The front half of a toy puppy's head. It carries mask, muzzle and eyes. 100,000 a year.

Datum: the seam plane with the head back. Depths run forward; heights are from the floor, sideways from the middle.
- Seam outline: 85 wide, from height 32.7 to 113.3. The head back's cheek tufts run on across it, up to 3 mm proud at height 56.
- Ear hubs: the head back's two ovals, 11 × 16.8, at ±31.8, height 96.8, their short axis rising 32° outward. They cross the seam and end at depth 3.5.
- Four 2.2 mm screws come from behind: at ±30, height 57, through neck lugs 3 mm thick centred on the seam; and at ±19, height 102.
- Muzzle: back face at depth 39.5, outline 34.6 × 34, heights 46 to 80; two screws from inside at ±7, height 65.5; leads pass at height 72, and through the same hole a 2 mm reed switch, which stands 5 mm out of the muzzle's back at height 69.7.
- Mask: two 4.4 mm bosses at ±8, height 89, ending at depth 37.5, screwed from inside.
- Eye lenses, with 29.8 mm flanges, go in from inside at ±32.8, height 82, depth 30, facing 53° outward and 13° up.
- The chest passes under the chin and must not touch.
- Muzzle and mask take a 90 N pull.

The outside is a free curve that shuts on a flat seam, so a moulded ABS dome suits it: mostly 1.6 mm thick, with draft in the curve, and parted at the seam. The core shuts off the chest opening, which follows the chest at 0.7 mm.

The muzzle and the mask's bosses sit in recesses. Their edges take sideways load, and the screws only have to hold against the pull. The 30.6 mm eye windows leave 0.4 mm round each lens flange.

Four 4.4 mm bosses take the head screws. The lower two stop 1.5 mm short of the seam, which leaves room for half of each neck lug, so those screws clamp the neck as they close the head. A lip 1.2 mm high along both cheeks keeps the thin edges in line between the screws. Cheek tufts and a 0.35 mm forehead mark are part of the surface and cost no extra piece. The inside follows the tufts, because a plain one would leave the wall there up to 4.6 mm thick, which leaves sink marks and slows the cooling. Hollowed from the seam, the tufts are 1.5 to 1.9 mm thick. The lip begins above them, at height 64, since beside the hollows it would have no wall to stand on. Only the low mound at each ear hub stays solid, up to 2.5 mm thick, and may sink slightly: a hollow there would catch the core.

The model, in FreeCAD:

```python
"""Face shell. The dog looks along -X: a depth d before the seam lies at X = -17 - d. Y runs sideways from the middle, with the dog's left at -Y, and Z is the height from the floor."""

import FreeCAD as App
import Part
from FreeCAD import Vector
import math

WALL = 1.6
DRAFT = 1.5
RIB_DRAFT = 0.6
FIT = 0.1
LEFT, RIGHT = 1, -1
SIDE = App.Placement(Vector(), App.Rotation(Vector(1, 0, 0), Vector(0, 0, 1), Vector(0, -1, 0)))  # its normal points to the dog's left; depths along it are measured from the middle
PILOT_D = 1.7
CLEAR_D = 2.4
BOSS_D = 4.4
MEDIUM = 8
LIP_H, LIP_INSET = 1.2, 0.85
SEAM_X = -17  # place of the seam
FORWARD = App.Rotation(Vector(0, 1, 0), Vector(0, 0, 1), Vector(1, 0, 0))  # local x along Y, local y along Z
SEAM = App.Placement(Vector(SEAM_X, 0, 0), FORWARD)
HEAD_HALF = [(0, 113.3), (16, 112.3), (30.3, 104), (39, 88), (42.5, 69), (39, 50), (24.7, 37), (0, 32.7)]
FACE_FULL, FACE_DEPTH, FACE_APEX_Z = (2.5, 2.45, 2.15, 2.05, 2.1, 2.3, 2.75, 3), 46.5, 70
TUFTS, TUFT_SPREAD = [(-17, -6, 41, 56, 3), (-21, -17, 35.5, 44.5, 1.8), (-23, -21, 29, 101.5, 1.2)], 4.2  # from x, to x, y, z, height
MARK_HALF, MARK_H = [(0, 99.7), (2.2, 100.2), (4.6, 103), (6, 107.3), (2.4, 105.8), (0, 109.3)], 0.35
HUB_AT = (31.8, 96.8)
HUB_SIZE = (5.5, 8.4)
HUB_LEAN = 32
HUB_FRONT = 3.5
HEAD_SCREWS = [(30, 57), (19, 102)]
NECK_GAP = 0.7
HEAD_LIP_Z = (64, 88)  # begins above the hollow cheek tufts
MASK_SCREW, MASK_SCREW_X = (8, 89), -54.5
EYE_AT = (-47.1, -32.8, 82)
EYE_WAY = (-0.58, -0.78, 0.23)
EYE_WINDOW_D = 30.6
CUP_DEPTH = 12
MUZZLE_X = -56.5
MUZZLE = App.Placement(Vector(MUZZLE_X, 0, 0), FORWARD)
JAW_HALF = [(0, 80, 3), (11.5, 75.5, 2.6), (17.3, 62, 2.4), (12.5, 49.8, 2.6), (0, 46, 3.2)]
JAW_DEPTH = 11.5
NOSE_X = -69.5
MUZZLE_SCREW, MUZZLE_WIRE_Z, MUZZLE_WIRE_D = (7, 65.5), 72, 8
TORSO = [(-28, 22.5, 2.4), (-33, 45, 2.5), (-16, 60.5, 2.4), (11, 65.7, 2.4), (39.5, 57.5, 2.4), (54.5, 37, 2.4), (53.5, 18.5, 2.8), (44, 8, 3.2), (16, 8.2, 2.9), (-12, 12.3, 2.8)]
TORSO_HALF_W, TORSO_APEX = 28, (8, 38)
LUG_T = 3


def polar(at, length, angle):
    return at[0] + length * math.cos(math.radians(angle)), at[1] + length * math.sin(math.radians(angle))


FAR = 60  # beyond any shell


def slope(angle):
    return math.tan(math.radians(angle))


def post(plane, at, d, start, end, draft=RIB_DRAFT):
    """A round post along the plane's normal, d across at its start; it widens toward its end by the draft."""
    height = abs(end - start)
    if draft:
        solid = Part.makeCone(d / 2, d / 2 + height * slope(draft), height)
    else:
        solid = Part.makeCylinder(d / 2, height)
    x_dir = plane.Rotation.multVec(Vector(0.3, 1, 0))
    z_dir = plane.Rotation.multVec(Vector(0, 0, math.copysign(1, end - start)))
    solid.Placement = App.Placement(plane.multVec(Vector(at[0], at[1], start)), App.Rotation(x_dir, z_dir.cross(x_dir), z_dir, "ZXY"))
    return solid


def prism(plane, points, start, end):
    """A polygon drawn along the plane's normal."""
    corners = [plane.multVec(Vector(p[0], p[1], start)) for p in points]
    face = Part.Face(Part.makePolygon([*corners, corners[0]]))
    return face.extrude(plane.Rotation.multVec(Vector(0, 0, end - start)))


def pilot(plane, at, mouth, bottom):
    """The cored hole of a thread-forming screw."""
    return post(plane, at, PILOT_D - abs(mouth - bottom) * slope(RIB_DRAFT), bottom, mouth)


def pair(at):
    return [at, (-at[0], at[1])]


def both(half):
    """A closed outline from its half, which starts and ends on the centre line."""
    return [*half, *[(-p[0], *p[1:]) for p in half[-2:0:-1]]]


def loop(points, count):
    """Samples of the closed cubic spline through the points."""
    n, poles = len(points), points
    for _ in range(24):
        poles = [[(6 * p - a - b) / 4 for p, a, b in zip(points[k], poles[k - 1], poles[(k + 1) % n])] for k in range(n)]
    places = [divmod(n * (k + 0.5) / count, 1) for k in range(count)]
    shares = lambda t: ((1 - t) ** 3, 4 - 6 * t * t + 3 * t ** 3, 1 + 3 * t * (1 + t - t * t), t ** 3)
    return [Vector(*[sum(w * poles[(int(k) + j - 1) % n][i] for j, w in enumerate(shares(t))) / 6 for i in range(len(points[0]))]) for k, t in places]


def inset(rim, by):
    """The samples of a closed outline, moved inward."""
    way = math.copysign(1, sum(a.x * b.y - a.y * b.x for a, b in zip(rim, rim[1:] + rim[:1])))
    runs = [rim[(k + 1) % len(rim)] - rim[k - 1] for k in range(len(rim))]
    return [p + Vector(-t.y, t.x, 0).normalize() * (by * way) for p, t in zip(rim, runs)]


def wire(points):
    """A smooth closed wire through the points."""
    n = len(points)
    way = (points[1] - points[-1]) * (2 / 3) - (points[2] - points[-2]) * (1 / 12)  # the tangent at the joint
    points = [*points, points[0]]
    poles = points
    for _ in range(40):
        before = [poles[1] - way * 2, *poles[:-1]]
        after = [*poles[1:], poles[-2] + way * 2]
        poles = [(p * 6 - a - b) * 0.25 for p, a, b in zip(points, before, after)]
    poles = [points[0], (poles[0] * 2 + poles[1]) * (1 / 3), *poles[1:-1], (poles[-2] + poles[-1] * 2) * (1 / 3), points[-1]]
    curve = Part.BSplineCurve()
    curve.buildFromPolesMultsKnots(poles, [4, *[1] * (n - 1), 4], [float(k) for k in range(n + 1)], False, 3)
    return Part.Wire([curve.toShape()])


def plug(plane, outline, start, end, by=0.0, draft=0.0, count=32):
    """A smooth outline drawn along the plane's normal, grown by so much at its start; it widens toward its end by the draft."""
    rim = loop(outline, count)
    rings = [[plane.multVec(Vector(p.x, p.y, at)) for p in inset(rim, -by - abs(at - start) * slope(draft))] for at in (start, end)]
    return Part.makeLoft([wire(ring) for ring in rings], True, True)


def dome(plane, outline, height, apex, wall=0.0, count=32, rings=16, swell=None):
    """Half a rounded body: the outline on the plane closes toward the apex, with draft. With wall it is so much smaller all round."""
    rim, apex, high = inset(loop(outline, count), wall), Vector(apex[0], apex[1], 0), abs(height) - wall
    full = sum(p.z for p in rim) / count
    fine = [(math.cos(t) ** (2 / full), math.sin(t) ** (2 / full)) for t in (k * math.pi / 1600 for k in range(800)) if math.cos(t) ** (2 / full) > 0.06]
    run = [0]
    for a, b in zip(fine, fine[1:]):
        run.append(run[-1] + math.dist(a, b))
    sections = []
    for k in range(rings):
        reach = run[-1] * k / (rings - 1)
        rise, ring = [f[1] for f, r in zip(fine, run) if r <= reach][-1], []
        for p in rim:
            out = Vector(p.x, p.y, 0) - apex
            flat = apex + out * ((1 - rise ** p.z) ** (1 / p.z) * (1 - slope(DRAFT) * rise * high / out.Length))
            spot = plane.multVec(Vector(flat.x, flat.y, math.copysign(rise * high, height)))
            ring.append(swell(spot) if swell else spot)
        sections.append(wire(ring))
    return Part.makeLoft(sections, True, False, False, 8)


def tufted(p, tufts=TUFTS):
    """Raises the fur tufts on the cheeks, and the mound under each ear's hub."""
    lift = sum(high * math.exp(-((abs(p.y) - y) ** 2 + (p.z - z) ** 2 + max(x0 - p.x, p.x - x1, 0) ** 2 * 0.6) / TUFT_SPREAD ** 2) for x0, x1, y, z, high in tufts)
    return p + Vector(0, p.y, p.z - FACE_APEX_Z).normalize() * lift


def head_dome(fulls, depth, apex_z, wall):
    outline = both([(*p, full) for p, full in zip(HEAD_HALF, fulls)])
    if wall == 0:
        return dome(SEAM, outline, depth, (0, apex_z), 0, 84, 18, swell=tufted)
    if wall > 0:  # the inside follows the cheek tufts, but not the hub's mound, which would catch the core
        return dome(SEAM, outline, depth, (0, apex_z), wall, 84, 18, swell=lambda p: tufted(p, TUFTS[:2]))
    return dome(SEAM, outline, depth, (0, apex_z), wall, 42)


def face_body(wall=0.0):
    return head_dome(FACE_FULL, -FACE_DEPTH, FACE_APEX_Z, wall)


def hub_oval(size, side):
    """An oval about the ear's hub, lying along the head's outline."""
    points = [polar(polar(HUB_AT, size[0] * math.cos(k * math.pi / 4), HUB_LEAN), size[1] * math.sin(k * math.pi / 4), HUB_LEAN + 90) for k in range(8)]
    return [(-side * y, z, 3.2) for y, z in points]


def hub_body(side, depth, wall=0.0):
    return dome(SEAM, hub_oval(HUB_SIZE, side), depth, (-side * HUB_AT[0], HUB_AT[1]), wall, 16)


def torso_body(side=LEFT, wall=0.0):
    return dome(SIDE, TORSO, side * TORSO_HALF_W, TORSO_APEX, wall, 40)


def eye_plane(side):
    """At the crown of the lens, looking out."""
    x_dir = Vector(-side * EYE_WAY[1], EYE_WAY[0], 0)
    z_dir = Vector(EYE_WAY[0], side * EYE_WAY[1], EYE_WAY[2])
    return App.Placement(Vector(EYE_AT[0], side * EYE_AT[1], EYE_AT[2]), App.Rotation(x_dir, z_dir.cross(x_dir), z_dir, "ZXY"))


def face_recesses(grow=0.0):
    """The seats of the muzzle and of the mask's two bosses."""
    middle = App.Placement(Vector(), FORWARD)
    seats = [post(middle, at, BOSS_D + 3 * FIT + 2 * grow, MASK_SCREW_X + grow, NOSE_X) for at in pair(MASK_SCREW)]
    return [plug(MUZZLE, both(JAW_HALF), grow, -JAW_DEPTH, FIT + grow, RIB_DRAFT), *seats]


def eye_windows(d):
    return [post(eye_plane(side), (0, 0), d, -CUP_DEPTH, 3, 0) for side in (LEFT, RIGHT)]


def head_lip(by, start, end):
    """The inside of the head's rim along both cheeks."""
    band = Part.makeBox(10, 2 * FAR, HEAD_LIP_Z[1] - HEAD_LIP_Z[0], Vector(SEAM_X - 5, -FAR, HEAD_LIP_Z[0]))
    return plug(SEAM, both(HEAD_HALF), start, end, -by, count=42).common(band)


def head_screws():
    """(y, z) of each screw, and the half thickness of the neck's lug that it clamps."""
    return [(at, lug) for place, lug in zip(HEAD_SCREWS, (LUG_T / 2, 0)) for at in pair(place)]


room = face_body(WALL).multiFuse([hub_body(side, -HUB_FRONT, WALL) for side in (LEFT, RIGHT)])
room = room.cut(face_recesses(WALL))
room = room.cut([post(SEAM, at, BOSS_D, -lug, -FACE_DEPTH) for at, lug in head_screws()])

# the bodies grow from a plate behind the seam; cutting it off leaves one flat rim
plate = Part.makeBox(5, 2 * FAR, 2 * FAR, Vector(SEAM_X, -FAR, 0))
hubs = [hub_body(side, -HUB_FRONT) for side in (LEFT, RIGHT)]
mark = face_body(-MARK_H).common(prism(SEAM, both(MARK_HALF), -FACE_DEPTH / 2, -FAR))
shell = plate.multiFuse([face_body(), *hubs, mark]).cut(plate)
shell = shell.cut(room)
shell = shell.cut(face_recesses())
shell = shell.fuse(head_lip(LIP_INSET, -0.5, LIP_H).cut(plug(SEAM, both(HEAD_HALF), -1, 2, FIT - WALL, count=42)))
shell = shell.cut(eye_windows(EYE_WINDOW_D))
shell = shell.cut([torso_body(side, -NECK_GAP) for side in (LEFT, RIGHT)])
shell = shell.cut([pilot(SEAM, at, 1, -lug - MEDIUM) for at, lug in head_screws()])
shell = shell.cut([post(MUZZLE, at, CLEAR_D, -1, 2 * WALL + 1, 0) for at in pair(MASK_SCREW) + pair(MUZZLE_SCREW)])
shell = shell.cut(post(MUZZLE, (0, MUZZLE_WIRE_Z), MUZZLE_WIRE_D, -1, WALL + 1, 0))

result = shell
Part.show(result)
```
